A fixed table stands over a turning glass disc and carries the tools that work on its rim. One per machine, 60 a year.

Datum: disc axis, angles from +x. The table rests 40 mm above the glass on a column of Ø40, bore 22, with four M4 threads on Ø31 at 45, 135, 225 and 315°, and two pins on Ø31: a round one of 5 mm at 0° and a diamond pin of 4.95 mm at 180°. A cable and an air tube come up the bore. The disc's clamp screws reach 15.5 mm above the glass.

Nine tool brackets stand on top at 0, -15, -100, -135, 200, 183, 166, 146 and 110°, each on two M4 screws 18 mm apart at radius 140. Most have legs hanging down from radius 168. Three valves at radius 95 (200, 183, 166°) and an air splitter at radius 50 (183°) take two M3 each. A valve's holes lie 4 mm outward and 6 mm anticlockwise of its middle, and as far the opposite way; the splitter's lie 8 mm inward of its middle and 24 mm to each side. A plug box at radius 80, 55° takes two M4, 116 mm apart.

The table comes off for glass changes and must return exactly. Allow a 50 N push at a bracket.

A flat disc of 6061, 10 mm thick and 316 mm across, does this without milling. The outline is laser-cut; the holes are then drilled, tapped and reamed.

The 158 mm radius leaves over 15 mm of metal outside the bracket screws and 10 mm to the hanging legs at their middle setting. The underside stays 24.5 mm above the clamp screws.

Repeatability comes from two reamed 5 mm holes on the column's pins. The diamond pin has 0.05 mm of play in its hole, 31 mm from the round pin, so a bracket 155 mm away could return 0.25 mm off. The table must therefore be turned anticlockwise against the pins each time before its screws are tightened. The four M4 screws only clamp. The central hole matches the column's 22 mm bore.

Ten millimetres gives the M4 and M3 screws full threads from above, so no nut hangs over the glass. It is also stiff: 50 N at 120 mm from the column is 6 N m, which on a strip only 60 mm wide gives 6 MPa.

CAD program (FreeCAD, mm):

```python
"""Centre table. z counts from its underside, 40 above the glass."""

from math import cos, radians, sin
import FreeCAD as App
import Part
from FreeCAD import Vector

COLUMN_BORE = 22
COLUMN_CIRCLE = 31
DOWEL = 5
TABLE_R = 158
TABLE_T = 10
TOOL_FOOT_R = 140
TOOL_PITCH = 18
GUIDE_ANGLE, SENSOR_ANGLE, SWEEP_ANGLE, WIPER_ANGLE = 0, -15, 146, 110
TOP_ANGLE, STATION_PITCH = -30, -35
OUTER_ANGLE, INNER_ANGLE = (TOP_ANGLE + k * STATION_PITCH for k in (2, 3))  # these two carry tool brackets
CHUTE_ANGLES, JET_LEAD = (197, 180, 163), 3  # bad, good, recheck
JET_ANGLES = tuple(a + JET_LEAD for a in CHUTE_ANGLES)
TOOL_ANGLES = (GUIDE_ANGLE, SENSOR_ANGLE, OUTER_ANGLE, INNER_ANGLE, *JET_ANGLES, SWEEP_ANGLE, WIPER_ANGLE)
VALVE_R = 95
SPLITTER_R = 50
PLUG_BOX_AT = (80, 55)
PLUG_BOX_HOLES = 116
CLEAR = {3: 3.4, 4: 4.5, 5: 5.5, 6: 6.6, 8: 9, 10: 11, 12: 13, 16: 17.5}
Z = Vector(0, 0, 1)


def polar(r, angle, z=0):
    return Vector(r * cos(radians(angle)), r * sin(radians(angle)), z)


def circle_of(d, number, z=0, start=0):
    return [polar(d / 2, start + 360 * k / number, z) for k in range(number)]


def holes(points, d, depth):
    """Cylinders for plain holes that rise from points."""
    return [Part.makeCylinder(d / 2, depth, p) for p in points]


COLUMN_DOWELS = circle_of(COLUMN_CIRCLE, 2)

TOOL_FEET = [Vector(TOOL_FOOT_R, s * TOOL_PITCH / 2, 0) for s in (-1, 1)]
PLUG_BOX_SCREWS = [Vector(0, s * PLUG_BOX_HOLES / 2, 0) for s in (-1, 1)]
VALVE_HOLES = [Vector(s * 4, s * 6, 0) for s in (-1, 1)]
SPLITTER_HOLES = [Vector(-8, s * 24, 0) for s in (-1, 1)]


def around(angles, r, points):
    return [App.Rotation(Z, a).multVec(Vector(r, 0, 0) + p) for a in angles for p in points]


table = Part.makeCylinder(TABLE_R, TABLE_T)
cuts = holes([Vector(0, 0, 0)], COLUMN_BORE, TABLE_T)
cuts += holes(circle_of(COLUMN_CIRCLE, 4, start=45), CLEAR[4], TABLE_T)
cuts += holes(COLUMN_DOWELS, DOWEL, TABLE_T)
cuts += holes(around(TOOL_ANGLES, 0, TOOL_FEET) + around(PLUG_BOX_AT[1:], PLUG_BOX_AT[0], PLUG_BOX_SCREWS), 4, TABLE_T)
cuts += holes(around(JET_ANGLES, VALVE_R, VALVE_HOLES) + around(JET_ANGLES[1:2], SPLITTER_R, SPLITTER_HOLES), 3, TABLE_T)

result = table.cut(cuts)
Part.show(result)
```
